- Closes the back of a clock built into a compass lid, and clamps the clock in place.
- Datum: the rear face of the clock's holder, z = 0, z pointing out of the back.
- Lid ring: internal thread M70 × 0.5 from z = −0.5 to 2.3, where the ring ends.
- The cover bears on the holder's flange, 69.2 mm across. A tray 66.8 mm across rises from it to z = 1.95 and must stay clear.
- Room outside: up to z = 14.
- The owner takes the cover off every few years to change the cell, with something found in any pocket. A child's bare fingers should not manage it.
- It is the outside of the shut case: handled, polished, and meant to look like an old instrument. Keep it light, for the open lid tends to tip the case.
- 1,500 a year.

A light, smooth shell suggests sheet. Turned from solid, a cover this size would start as a blank of over 300 g, most of it swarf. I spin it from 1.5 mm C260 brass, relieve the stresses so that it stays round, and then cut the thread.

It is spun 70.4 mm across, which leaves stock to turn to 70 mm. The threaded skirt is then 1.3 mm thick, with 2.3 mm of thread, a little over four turns. Its end laps the holder's flange by 0.9 mm and clears the tray by 0.3 mm.

The dome rises to 9.9 mm with a 4.5 mm outside corner, a radius of two thicknesses inside, which spins without tearing. A flat 18 mm across on top takes a coin slot 16 × 2.5 mm. The slot is 0.6 mm deep and leaves 0.9 mm, so the coin doesn't dent through. Otherwise the dome is smooth and gives fingers little hold.

CAD program (CadQuery, mm):

```python
"""Back cover. A spun dome whose threaded skirt sinks into the lid and bears on the holder; it takes a coin to undo it for the cell"""

from math import acos, cos, sin
import cadquery as cq

EDGE = 0.3
BASE_H, SHUT_H = 14, 35  # height when shut
CARD_T = 0.5
DIAL_SEAT = 7.4
BACK_THREAD = 70
COVER_T, COVER_D, COVER_SKIRT, COVER_CORNER, COVER_FLAT_R = 1.5, 70.4, 1.2, 4.5, 9  # as spun
COIN_FLOOR = 0.9  # metal left under the coin slot, so that a coin can't dent it through
COIN_SLOT = (16, 2.5, COVER_T - COIN_FLOOR)
PLATE_T = 0.8
HOLDER_FLANGE_H = 2.4
CLOCK_Z = DIAL_SEAT + CARD_T + PLATE_T
COVER_Z = CLOCK_Z + HOLDER_FLANGE_H
COVER_H = SHUT_H - BASE_H - COVER_Z
DOME_RUN, DOME_RISE = COVER_D / 2 - COVER_CORNER - COVER_FLAT_R, COVER_H - COVER_SKIRT - COVER_CORNER
DOME_R = COVER_CORNER + (DOME_RUN**2 + DOME_RISE**2) / (2 * DOME_RISE)
DOME_SWEEP = acos(1 - DOME_RISE / (DOME_R - COVER_CORNER))  # radians


def spun(inset):
    """The solid under the dome, inset from its outside"""
    dome_r = DOME_R - inset
    dome_end = (COVER_FLAT_R + dome_r * sin(DOME_SWEEP), COVER_H - DOME_R + dome_r * cos(DOME_SWEEP))
    return (
        cq.Workplane("XZ")
        .moveTo(0, COVER_H - inset)
        .lineTo(COVER_FLAT_R, COVER_H - inset)
        .tangentArcPoint(dome_end, relative=False)
        .tangentArcPoint((COVER_D / 2 - inset, COVER_SKIRT), relative=False)
        .lineTo(COVER_D / 2 - inset, 0)
        .lineTo(0, 0)
        .close()
        .revolve(360, (0, 0, 0), (0, 1, 0))
    )


r = BACK_THREAD / 2
thread = cq.Workplane("XY").circle(r).extrude(COVER_H).faces("<Z").chamfer(EDGE)
coin_slot = (
    cq.Workplane("XY", origin=(0, 0, COVER_H))
    .slot2D(COIN_SLOT[0], COIN_SLOT[1])
    .extrude(-COIN_SLOT[2])
)
cover = spun(0).intersect(thread).cut(spun(COVER_T)).cut(coin_slot)

result = cover
```
